The lower housing of a 50 kg benchtop analyzer closes it below and round the sides. A mains supply stands above it, so it must not feed a fire.

Millimetres from the bench under the left front corner; y runs back:

- Steel base plate: underside z 14, x 19–741, y 39–312; behind that x 46–741 to y 428.
- Four rubber feet, 20 across and 10 high, M4: (60, 62), (700, 62), (70, 405), (700, 405).
- Drawers and their slides leave at the front: x 32–256 and 290–728, from z 22 up. Their closed fronts reach back to y 21.
- Sample racks leave at the right, over a bed with an end plate: y 124–190, from z 16.5 up.
- A 60 mm fan blows down at (592, 235); keep fingers out.
- A drain tube, 10 across, passes at (346, 134).
- The upper cover surrounds it at x 3–757. For service its left skirt, lower edge z 76, slides forward.
- Behind y 340 the rear housing, from z 44 up, leaves it x 31–756.
- Rear limit y 450.

Quantity: 150 a year.

This is a shallow tray about 750 x 417 mm, at a volume that can't pay for an injection mould. I vacuum form it from 4 mm ABS V0, which resists burning under the mains supply, and rout the openings.

Forming asks for 3° of draft and 8 mm edges at the floor. The sides step in by 2 mm below z 42.

The floor lies between z 10 and 14, so the base plate rests directly on it and the feet bear from below. On average, each foot carries 50 × 9.81 / 4 = 123 N straight through the skin, which is squeezed and not bent.

One front opening, x 22 to 738, serves both drawers and leaves a lip up to z 20. The right side is open from y 123 to 191 for the racks. The left rim is cut down to z 75.5, so the upper cover's skirt passes over it. Slots 8 mm wide let the fan's air out, and a 12 mm hole clears the drain.

The model, in build123d:

```python
"""Tub."""

import math
from functools import cache
from build123d import *

UP = (0, 0, 1)
RIGHT = (1, 0, 0)
BACK = (0, 1, 0)
CLEAR = {2.5: 2.9, 3: 3.4, 4: 4.5, 5: 5.5}  # clearance holes by thread


def row(middle, pitch, count):
    return [middle + (k - (count - 1) / 2) * pitch for k in range(count)]


def mid(pair):
    return (pair[0] + pair[1]) / 2


def span(pair):
    return pair[1] - pair[0]


SKIN, DRAFT = 4, 3  # wall and draft of the formed covers
EDGE_R = 8
DECK_W = 760
SKIRT_Z = 76
FOOT_H, FEET = 10, [(60, 62), (700, 62), (70, 405), (700, 405)]
TUB_X, TUB_Y, TUB_TOP, TUB_STEP_Z = (5, 755), 25, 80, 42
TUB_TAIL_X, TUB_TAIL_Y, TUB_WAIST_Y = 32, 442, 326
BASE_Z = (FOOT_H + SKIN, FOOT_H + SKIN + 6)
BASE_TOP = BASE_Z[1]
FAN_BORE = 58
COLD_AT = (592, 235)
RACK_SLOT_Y = (123, 191)
DRAIN_PUMP_AT = (346, 166)  # x, y of the pump over the drain tube, which shares its x
DRIP_OUTLET_AT, DRIP_OUTLET_D = (DRAIN_PUMP_AT[0], 134), 10


def level(z):
    """A sketch plane seen from above: x, y."""
    return Plane.XY.offset(z)


def at_z(points, z):
    return [(x, y, z) for x, y in points]


def facing(points, way):
    """A place at each point, with its z axis along way."""
    return [Plane(p, x_dir=BACK if way[0] else RIGHT, z_dir=way).location for p in points]


def rect(u, v, r=0, mode=Mode.ADD):
    """A rectangle of the open sketch, between two pairs of sizes."""
    with Locations((mid(u), mid(v))):
        RectangleRounded(abs(span(u)), abs(span(v)), r, mode=mode) if r else Rectangle(abs(span(u)), abs(span(v)), mode=mode)


def slots(points, length, width, angle=0, mode=Mode.SUBTRACT):
    with Locations(*points):
        SlotOverall(length, width, angle, mode=mode)


def corner(sketch, point, r):
    fillet(sketch.vertices().sort_by_distance((*point, 0))[0], r)


def block(x, y, z, mode=Mode.ADD):
    with Locations((mid(x), mid(y), mid(z))):
        Box(abs(span(x)), abs(span(y)), abs(span(z)), mode=mode)


def posts(points, way, d, height, mode=Mode.ADD):
    with Locations(*facing(points, way)):
        Cylinder(d / 2, height, align=(Align.CENTER, Align.CENTER, Align.MIN), mode=mode)


def holes(points, way, d, depth):
    """Holes drilled along way. One at a thread's major diameter is tapped."""
    posts(points, way, d, depth, Mode.SUBTRACT)


def grille(at):
    """Slots over the whole of a fan's bore, too narrow for a finger"""
    with BuildSketch() as cut:
        for u, length in zip(row(0, 11, 5), (34, 53, FAN_BORE, 53, 34)):
            slots([(at[0] + u, at[1])], length, 8, 90, Mode.ADD)
    return cut.sketch


def tub_tier(bottom, back, w, past):
    inset = back + w - past * math.tan(math.radians(DRAFT))
    x0, x1, y0, waist = TUB_X[0] + inset, TUB_X[1] - inset, TUB_Y + inset, (TUB_TAIL_X + inset, TUB_WAIST_Y - inset)
    with BuildPart() as tier:
        with BuildSketch(level(TUB_TOP + past)) as plan:
            rect((x0, x1), (y0, waist[1]))
            rect((waist[0], x1), (y0, TUB_TAIL_Y - inset))
            fillet(plan.vertices().sort_by_distance((*waist, 0))[1:], 18 - inset)
            corner(plan, waist, 4 + inset)
        extrude(amount=bottom + w - TUB_TOP - past, taper=DRAFT)
        fillet(tier.edges().group_by(Axis.Z)[0], EDGE_R - w)
    return tier.part


@cache
def tub_body(w, past=0):
    with BuildPart() as body:
        add(tub_tier(TUB_STEP_Z, 0, w, past))
        add(tub_tier(FOOT_H, 2, w, past))
    return body.part


TUB_MOUTH = ((22, DECK_W - 22), (0, 50), (BASE_TOP, TUB_TOP))  # for the drawers
TUB_NOTCH = ((DECK_W - 30, DECK_W + 20), RACK_SLOT_Y, (BASE_Z[0] + 2, TUB_TOP))  # for the racks
TUB_RELIEF = ((-2, TUB_TAIL_X - 3), (15, TUB_WAIST_Y + 14), (SKIRT_Z - 0.5, TUB_TOP))  # lets the upper cover's skirt slide forward

with BuildPart() as tub:
    add(tub_body(0))
    add(tub_body(SKIN), mode=Mode.SUBTRACT)
    for cut in (TUB_MOUTH, TUB_NOTCH, TUB_RELIEF):
        block(*cut, Mode.SUBTRACT)
    extrude(grille(COLD_AT), amount=BASE_TOP, mode=Mode.SUBTRACT)
    holes(at_z(FEET, FOOT_H), UP, CLEAR[4], SKIN)
    holes(at_z([DRIP_OUTLET_AT], FOOT_H), UP, DRIP_OUTLET_D + 2, SKIN)

result = tub.part
```
